A pair of jeweller's pliers needs 40,000 of these jaws a year, two per tool, to press wire and strip without marking them. Take the pivot as datum, with X rearward and Y away from the work: a 5.4 mm screw shank at (0, 0), in a fork 6.2 mm wide, with the work plane at Y = -6.4. A 3.5 mm guide pin must keep the jaw parallel as it moves almost in a straight line from (29.21, 1.312) wide open to (35.36, 1.877) shut. Under load, play and flex let the tail shift about 0.2 mm at the pin, which opens the tips. With the faces pressed flat together, two rivet heads of 7.5 mm diameter stand in the fork at (18.5, -6.4). Behind the pivot, there is room up to Y = 6.5. The work pushes on the tip with 700 N shut and 830 N wide open. The jaw must reach at least 22 mm ahead of the pivot, with a tip at most 2.5 mm high and a face of at least 50 HRC.

The face and the pin's track must be hard while the body stays tough, so the jaw is 16MnCr5, case hardened. It is blanked, drilled, slotted and milled, then ground to 6 mm on its sides and on the face. Blackening adds almost nothing to those sizes.

The tip is 26 mm ahead of the pivot and 2.1 mm high. From there the back rises to a full height of 12.7 mm, so depth grows with the bending load.

The slot is 3.6 mm wide and open to the rear, so the jaw can be slid over the pin from the front. The pin's path slants by 5.25°. The slot slants by 4.9°; the missing 0.35° makes the tips meet first, and load then brings the faces parallel. Shut, the pin pushes with 700 × 26 / 35.4 = 514 N on the finger outside the slot, 6.2 mm from its root. At 3.4 mm deep, the finger sees about 280 MPa.

A 4.2 mm radius relief in the face clears the rivet heads by 0.45 mm.

The model, in OpenSCAD:

```openscad
// Jaw.

$fn = 96;

SCREW_AT = [-19.5, -2];
PIN_AT = [18.4, 4.2];
FULL_GAP = 10.5;       // jaws wide open
PLAY = 0.1;
TOE_IN = 0.35;         // each jaw's lean with its pins centred; gripping takes up play and flex and brings it parallel
JAW_T = 6;             // ground on both sides
JAW_H = 12.7;
FACE = 6.4;
NOSE = 26;
TIP_H = 2.1;
TAPER_END = -2.4;
TAIL_START = 34.8;
TAIL_END = 39.4;
TAIL_RELIEF = 1.1;
TAIL_ANGLE = 48;
CORNER_R = 0.5;
TIP_R = 0.3;
RIVET_ROOM = 4.2;      // relief for the fulcrum rivets' heads
PIN_D = 3.5;
SHANK_HOLE = 5.5;      // in the jaw, and in the cheek under the screw's head

function unit(v) = v / norm(v);

function turned(point, angle) = [
    point.x * cos(angle) - point.y * sin(angle),
    point.x * sin(angle) + point.y * cos(angle)
];

// The angle of the handles' backs at which the jaws' tips stand this far apart.
function swing_for(gap) =
    asin((FACE + gap / 2 + NOSE * sin(TOE_IN)) / norm(SCREW_AT)) - atan2(-SCREW_AT.y, -SCREW_AT.x);

// Where the guide pin stands, seen from the jaw's pivot.
function pin_in_jaw(swing) =
    let (screw = turned(SCREW_AT, swing), pin = turned(PIN_AT, swing))
    turned([pin.x - screw.x, pin.y + screw.y], -TOE_IN);

SHUT = swing_for(0);
OPEN = swing_for(FULL_GAP);
SLOT_W = PIN_D + PLAY;
SLOT_ROOT = pin_in_jaw(OPEN);
SLOT_WAY = unit(pin_in_jaw(SHUT) - SLOT_ROOT);   // this slant keeps the faces parallel

// Clockwise from the tip: x, y and radius of each corner.
function jaw_outline() =
    let (
        tail = TAIL_RELIEF - FACE,
        top = JAW_H - FACE,
        fulcrum = -turned(SCREW_AT, SHUT).x,
        notch = RIVET_ROOM / sin(45)
    )
    [
        [-NOSE, -FACE, TIP_R],
        [-NOSE, TIP_H - FACE, TIP_R],
        [TAPER_END, top, CORNER_R],
        [TAIL_END, top, CORNER_R],
        [TAIL_END, tail + (TAIL_END - TAIL_START) * tan(TAIL_ANGLE), CORNER_R],
        [TAIL_START, tail, CORNER_R],
        [fulcrum + notch - TAIL_RELIEF, tail, CORNER_R],
        [fulcrum, notch - FACE, RIVET_ROOM],
        [fulcrum - notch, -FACE, CORNER_R]
    ];

// Points of the arc that rounds the corner at p, between its neighbours.
function corner_arc(before, p, after, r) =
    let (
        a = unit(before - p),
        b = unit(after - p),
        half = acos(a * b) / 2,
        centre = p + unit(a + b) * r / sin(half),
        first = p + a * r / tan(half) - centre,
        sweep = -sign(cross(a, b)) * (180 - 2 * half),
        steps = ceil($fn * abs(sweep) / 360)
    )
    [for (i = [0:steps]) centre + turned(first, sweep * i / steps)];

function rounded(corners) =
    let (n = len(corners), points = [for (c = corners) [c.x, c.y]])
    [
        for (i = [0:n - 1])
            each corner_arc(points[(i + n - 1) % n], points[i], points[(i + 1) % n], corners[i][2])
    ];

module guide_slot() {
    hull()
        for (way = [0, 2 * JAW_H])
            translate(SLOT_ROOT + SLOT_WAY * way)
                circle(d = SLOT_W);
}

module jaw() {
    linear_extrude(height = JAW_T, center = true)
        difference() {
            polygon(rounded(jaw_outline()));
            circle(d = SHANK_HOLE);
            guide_slot();
        }
}

jaw();
```
